A sliding gate shuts the mouth of a wet chamber. One guide on each side leads it and holds it against its seal. Datum: the flat face round the mouth, and the mouth's centre.

- The gate's edges are tongues, 4.2 to 15.5 in front of the face. They end 142 to either side of the centre, and the thicker gate begins 133.5 out.
- Shut, the tongues span heights −40 to +55. The gate drops by 80 to open.
- The seal pushes the gate away from the face with up to 200 N, shared by both guides.
- M4 threads in the face lie 152 out, at heights −30 and +26. The face ends 160 out.
- Water, dilute ammonia and isopropanol reach it. No grease is allowed.
- 50 a year, and one part number for both sides is welcome.

The gate is plastic and runs wet without grease, so I make the guide of UHMW-PE, which slides well and ignores these liquids. It is a milled bar, 26 x 21 and 150 long, with a groove along one side.

The groove is 11.7 wide for the 11.3 tongue, 0.2 of play on each face, and its floor stands 0.2 off the tongue's edge. The front lip is 5.3 thick. With 100 N per guide at its edge, over at least 80 mm of engaged tongue, it sees 100 × 8.2 / (80 × 5.3² / 6) = 2.2 MPa.

The bar's middle sits at height −30, so it covers −105 to +45 and keeps 80 mm or more of tongue at both ends of travel. Three holes, 56 apart, fit either side: turned over, the guide uses the middle hole and the other end one.

The part in FreeCAD (millimetres):

```python
"""Gate guide, as it stands on the right. The neck is the part round the mouth. Origin on its face, midway across the mouth but 30 under its centre, level with the guide's middle; z is up, and -y points away from the face."""

import FreeCAD as App
import Part
from FreeCAD import Vector

FRONT = Vector(0, -1, 0)
CLEAR = {3: 3.4, 4: 4.5, 5: 5.5, 6: 6.6, 8: 9, 10: 11, 12: 12.5, 16: 16.5, 22: 22.3}  # holes for screws and panel threads
NECK_HALF = 160
GATE = (284, 80)
GATE_T = 15
GATE_PLAY = 0.5
GUIDE_L, GUIDE_T, GUIDE_LAP, GUIDE_PLAY, GUIDE_SCREW_X, GUIDE_SCREW_Z = 150, 21, 8, 0.2, 152, (-30, 26)  # the lower screw lies in the guide's middle
GUIDE_WAY = (4, GATE_PLAY + GATE_T + GUIDE_PLAY)  # the groove's flanks, from the neck's face


def both(size):
    return -size / 2, size / 2


def block(xs, ys, zs):
    return Part.makeBox(abs(xs[1] - xs[0]), abs(ys[1] - ys[0]), abs(zs[1] - zs[0]), Vector(min(xs), min(ys), min(zs)))


def drill(shape, diameter, spots, way, depth):
    return shape.cut([Part.makeCylinder(diameter / 2, depth, Vector(*spot), way) for spot in spots])


guide = block((GATE[0] / 2 - GUIDE_LAP, NECK_HALF), (-GUIDE_T, 0), both(GUIDE_L))
guide = guide.cut(block((0, GATE[0] / 2 + GUIDE_PLAY), [-y for y in GUIDE_WAY], both(GUIDE_L)))
guide = drill(guide, CLEAR[4], [(GUIDE_SCREW_X, 0, k * (GUIDE_SCREW_Z[1] - GUIDE_SCREW_Z[0])) for k in (-1, 0, 1)], FRONT, GUIDE_T)

result = guide.removeSplitter()
Part.show(result)
```
